Axle bearings hang under the flat chassis of a toy car, each on one screw. A piece between bearing and chassis sets the height and must stop the bearing from twisting round its screw. Datum: the screw's axis and the chassis's underside; x is along the car, y along the axle, in mm.

- Chassis: 1.6 thick, with a slot 4.1 x 1.5 along x, corners 0.5, and a 2.4 hole at its middle.
- Bearing: a flat top 4.6 across, 1.5 below the chassis, with lugs along y that measure 4.05 x 1.45 at the root, are 0.6 high and taper by 5 degrees.
- Screw: 2.2, passing freely, clamping with about 100 N.
- Twist: at most about 1 degree at each joint.
- Number: 200,000 a year.

Friction under one small screw can't be trusted to hold an angle, so both joints are keyed. On top, two lugs along x fit the chassis slot with 0.05 mm of play, which limits twist to about 1 degree. They are 0.6 mm high and end well inside the chassis, clear of the screw's head. Across the underside runs a groove along y, 1.5 mm wide at its mouth and 0.7 mm deep, so the bearing's lugs never bottom in it.

The groove and the screw hole leave 8.4 mm² to carry the clamp: 100 N gives 12 MPa. Soft polyethylene would creep under that; acetal holds.

The body is 5 mm across and 1.5 mm thick, with a 2.4 mm hole so that the screw threads only into the bearing. Groove, hole and lugs all draw along the screw's axis, so the mould needs no slides.

The model, in CadQuery:

```python
"""Spacer. Between sleeve (the bearing) and board (the chassis); the screw passes through it with play.

The screw's axis is z. The spacer's underside lies on z = 0, and the chassis's underside on z = 1.5.
"""

import math

import cadquery as cq

DRAFT = 1
SPACER_D, SPACER_T = 5, 1.5  # thickness
KEY_L, KEY_W, KEY_R, KEY_H, KEY_PLAY, KEY_TAPER = 4.1, 1.5, 0.5, 0.6, 0.05, 5
SLEEVE_SCREW_HOLE = 2.4


def keys():
    """Two tapered lugs along x, one on each side of a sleeve screw."""
    profile = cq.Sketch().rect(KEY_L - KEY_PLAY, KEY_W - KEY_PLAY).vertices().fillet(KEY_R)
    return (
        cq.Workplane("XY")
        .placeSketch(profile)
        .extrude(KEY_H, taper=KEY_TAPER)
        .faces(">Z")
        .workplane()
        .hole(SLEEVE_SCREW_HOLE)
    )


def spacer_groove():
    """Across the spacer's underside, for the sleeve's keys."""
    height = KEY_H + 0.1
    bottom = KEY_W / 2
    top = bottom - height * math.tan(math.radians(KEY_TAPER))
    return (
        cq.Workplane("XZ")
        .polyline([(-bottom, 0), (bottom, 0), (top, height), (-top, height)])
        .close()
        .extrude(SPACER_D, both=True)
    )


spacer = (
    cq.Workplane("XY")
    .circle(SPACER_D / 2)
    .extrude(SPACER_T, taper=DRAFT)
    .faces(">Z")
    .workplane()
    .hole(SLEEVE_SCREW_HOLE)
    .cut(spacer_groove())
    .union(keys().translate((0, 0, SPACER_T)))
)

result = spacer
```
